- Clads a kiosk's rear cabinet on the customer's side and carries the touch screen.
- Datum: x from the kiosk's front corner at the end away from this cabinet, which begins at x 1,160; z from the floor.
- A neighbouring panel ends at x 1,370, and a post begins at x 2,120. Rails lie below z 110 and above z 2,058.
- Upright strips, 50 mm wide and 5 mm thick, stand behind it at x 1,388 and 2,078, with M5 threads at z 180 and 1,950. They are welded to the rails at their ends only.
- The screen weighs 19 kg and is about 48 mm deep. Its case covers x 1,378 to 2,041 and z 867 to 2,027. It has M6 threads on a 400 mm square, centred at (1,709.5, 1,447).
- Two 6 mm leads enter the screen's back at z 1,180, through a grommet that needs a 40 mm hole.
- Customers press on the screen, at worst with 100 N.
- One per kiosk, 12 a year.

The panel must hang a screen and still come off as one sheet. I fold it from 1.5 mm DC01, 746 × 1,944 mm, with 2 mm of gap all round.

Four 6.6 mm holes on the 400 mm square take the screen's M6 screws from behind. The weight acts about 24 mm in front of the sheet, so it tips with 19 × 9.81 × 0.024 = 4.5 N m. Over 400 mm that pulls on the upper pair with only 11 N.

Flanges 20 mm deep stiffen the top and bottom. They stop 70 mm short of each end, to clear the upright strips. Four more 6.6 mm holes fix the panel to these. The screen hides the upper screw at x 1,388, so it is hung after the panel is fixed, and comes off before it.

Alone, the wide sheet is too soft for a hard push. It leans on the two strips, whose I is 2 × 50 × 5³ / 12 = 1,042 mm⁴. Under 100 N at the screen's middle they would bow by up to 100 × 1,337³ × 611³ / (3 × 210,000 × 1,042 × 1,948³) = 11 mm. So two upright steel tubes, 25 × 25 × 2 mm and 1,930 mm long, are stitch-welded to its back at x 1,460 and 1,980, between the flanges and clear of the screen's screws. Their I is 2 × (25⁴ − 21⁴) / 12 = 32,691 mm⁴, so they bow by 100 × 1,337² × 611² / (3 × 210,000 × 32,691 × 1,948) = 1.7 mm. With the give of the sheet beside them, that makes about 2 mm. The screen's stiff back spreads the load, but the feel is to be tested. Open edges are broken by 0.3 mm.

The model, in CadQuery:

```python
"""Screen panel."""

import cadquery as cq


def grid(us, vs):
    return [(u, v) for u in us for v in vs]


def both(v, centre=0):
    return (centre - v, centre + v)


CLEAR = {3: 3.4, 4: 4.5, 5: 5.5, 6: 6.6, 8: 9, 10: 11, 12: 13.5}
LENGTH = 2200
TOP = 2110
FRAME_BOTTOM = 60
POST = 80
RAIL = (30, 50)
SHEET = 2
PANEL_T = 1.5
EDGE_BREAK = 0.3  # of the sheets' cut edges that lie open to the hand
ROOF_Z, FLOOR_Z = TOP - SHEET, FRAME_BOTTOM + RAIL[1]
TOP_RAIL_Z = ROOF_Z - RAIL[1]
PANEL_GAP = 2
PANEL_INSET = 42
TALL_SCREWS_Z = (180, 1950)
FILLER_END = 1370
SIDE_SCREWS_X = (FILLER_END + 18, LENGTH - POST - PANEL_INSET)
SCREEN_X = (1375, 2044)
SCREEN_Z = (864, 2030)
SCREEN_CENTRE = (sum(SCREEN_X) / 2, sum(SCREEN_Z) / 2)
VESA = grid(both(200, SCREEN_CENTRE[0]), both(200, SCREEN_CENTRE[1]))  # VESA 400
SCREEN_WAY = (SCREEN_CENTRE[0], 1180)
SCREEN_HOLE = 40
STIFFENER, STIFFENERS_X = (25, 2, 1930), (1460, 1980)  # square tubes behind the sheet: side, wall and length


def block(xs, ys, zs):
    return cq.Workplane("XY", origin=(xs[0], ys[0], zs[0])).box(
        xs[1] - xs[0], ys[1] - ys[0], zs[1] - zs[0], centered=False
    )


def holes(points, d):
    return cq.Workplane("XZ").pushPoints(points).circle(d / 2).extrude(2 * PANEL_T, both=True)


def panel(xs, top, bottom=FLOOR_Z):
    """Sheet with a return flange above and below, which stop short of the strips."""
    zs = (bottom + PANEL_GAP, top - PANEL_GAP)
    flange_xs = (xs[0] + 70, xs[1] - 70)
    sheet = block(xs, (0, PANEL_T), (zs[0] + 2 * PANEL_T, zs[1] - 2 * PANEL_T))
    outside = block(flange_xs, (0, 20), zs).edges("|X and <Y").fillet(2 * PANEL_T)
    inside = (
        block(flange_xs, (PANEL_T, 20), (zs[0] + PANEL_T, zs[1] - PANEL_T))
        .edges("|X and <Y")
        .fillet(PANEL_T)
    )
    return sheet.union(outside.cut(inside))


SIDE_PANEL_X = (FILLER_END + PANEL_GAP, LENGTH - POST - PANEL_GAP)
FLANGE_LENGTH = SIDE_PANEL_X[1] - SIDE_PANEL_X[0] - 2 * 70


def is_open_edge(edge):
    """Long cut edges of the sheet and the flange tips, but not the bend lines."""
    at_tip = edge.Center().y > 19
    return edge.Length() > 40 and (at_tip or abs(edge.Length() - FLANGE_LENGTH) > 1)


sheet = panel(SIDE_PANEL_X, TOP_RAIL_Z).edges().filter(is_open_edge).chamfer(EDGE_BREAK)
sheet = sheet.cut(holes(grid(SIDE_SCREWS_X, TALL_SCREWS_Z) + VESA, CLEAR[6]))
sheet = sheet.cut(holes([SCREEN_WAY], SCREEN_HOLE))

# stitch-welded on, between the flanges
side, wall, length = STIFFENER
stiffeners = (
    cq.Workplane("XY", origin=(0, 0, (FLOOR_Z + TOP_RAIL_Z - length) / 2))
    .pushPoints([(x, PANEL_T + side / 2) for x in STIFFENERS_X])
    .rect(side, side)
    .rect(side - 2 * wall, side - 2 * wall)
    .extrude(length)
)

result = sheet.union(stiffeners)
```
